This plate roofs the tail of a seabed collector. A pump stands on it, takes muddy water from two outlet ducts below and pushes it into a pressure channel between them.

All positions are from the middle of the rear edge.

- Length 970 mm, to the seam with the main roof; the outer duct walls are 1,156 mm apart over their outsides.
- The inner duct walls, 6 mm thick, stand 255 to 261 mm off the centre line. The channel lies between them at 0.3 bar.
- Pump throat: bore 220 mm, on the centre line, 195 mm forward.
- The pump's suction box stands round it, 788 x 348 mm inside.
- Two 20 mm tie bars from the channel's floor come up on the centre line, 550 and 900 mm forward.
- Sea water; one a year.

Channel pressure sets the thickness. Over the full 510 mm, 0.3 bar would bend a 6 mm skin to more than 100 MPa, past the 90 or so at which welded 5052 yields. Ahead of the suction box the tie bars halve the span; round the pump the box's own walls stiffen the plate. Taken as a 255 mm strip, 6 mm plate then bears about 41 MPa, and more right beside the bars; 4 mm would bear 91 even away from them. The bars pass through 20.4 mm holes and are welded from above.

The pump must draw from both ducts, so there is a 110 x 310 mm opening over each, centred 330 mm off the middle. Together they give 0.067 m² against the throat's 0.038, so the water enters at little more than half the throat's speed. Each opening stays 14 mm clear of the inner wall and inside the suction box. Its corners have a 20 mm radius.

One flat laser-cut plate holds all of it, with a 220 mm hole for the throat.

The model, in build123d:

```python
"""Rear deck. The middle of its rear edge, from which the brief measures, lies at x = 0, y = -1800."""

import math
from build123d import *

def grid(xs, ys):
    return [(x, y) for x in xs for y in ys]


BODY_X = 578
BODY_REAR = -830
SKIN = 6
DUCT_END = -1800
DUCT_STAY_D = 20
DECK_STAYS = grid([0], (-1250, -900))
DUCT_STAY_HOLE = DUCT_STAY_D + 0.4
PUMPS_Y = (-1605, 700)
THROAT_D = 220


def rounded(corners, closed=True):
    """Edges through corners (x, y); a corner (x, y, radius) is rounded."""
    points, turns = [Vector(*corner[:2]) for corner in corners], []
    for k, (corner, p) in enumerate(zip(corners, points)):
        if len(corner) == 2:
            turns.append([p])
            continue
        a, b = (points[k - 1] - p).normalized(), (points[(k + 1) % len(points)] - p).normalized()
        half, r = math.radians(a.get_angle(b)) / 2, corner[2]
        turns.append([p + a * (r / math.tan(half)), p + (a + b).normalized() * (r / math.sin(half) - r), p + b * (r / math.tan(half))])
    edges = []
    for turn, following in zip(turns, turns[1:] + (turns[:1] if closed else [turns[-1]])):
        if len(turn) == 3:
            edges.append(Edge.make_three_point_arc(*turn))
        if (following[0] - turn[-1]).length > 1e-4:
            edges.append(Edge.make_line(turn[-1], following[0]))
    return edges


def outline(corners, radius=0):
    """A face within the corners; radius rounds those that have none of their own."""
    corners = [(*c, radius) if radius and len(c) == 2 else c for c in corners]
    clockwise = sum(a[0] * b[1] - b[0] * a[1] for a, b in zip(corners, corners[1:] + corners[:1])) < 0
    return Face(Wire(rounded(corners[::-1] if clockwise else corners)))


def box(x0, x1, y0, y1):
    return [(x0, y0), (x1, y0), (x1, y1), (x0, y1)]


def holes(diameter, points):
    with Locations(*points):
        Circle(diameter / 2, mode=Mode.SUBTRACT)


def plate(corners, t, drill=(), radius=0):
    """A flat piece; drill lists (diameter, points)."""
    with BuildPart() as piece:
        with BuildSketch():
            add(outline(corners, radius))
            for diameter, points in drill:
                holes(diameter, points)
        extrude(amount=t)
    return piece.part


with BuildPart() as piece:
    add(plate(box(-BODY_X, BODY_X, DUCT_END, BODY_REAR), SKIN, [(THROAT_D, [(0, PUMPS_Y[0])]), (DUCT_STAY_HOLE, DECK_STAYS)]))
    with BuildSketch(), Locations(*grid((-330, 330), PUMPS_Y[:1])):
        RectangleRounded(110, 310, 20)  # the return pump draws muddy water from both ducts
    extrude(amount=SKIN, mode=Mode.SUBTRACT)

result = piece.part
```
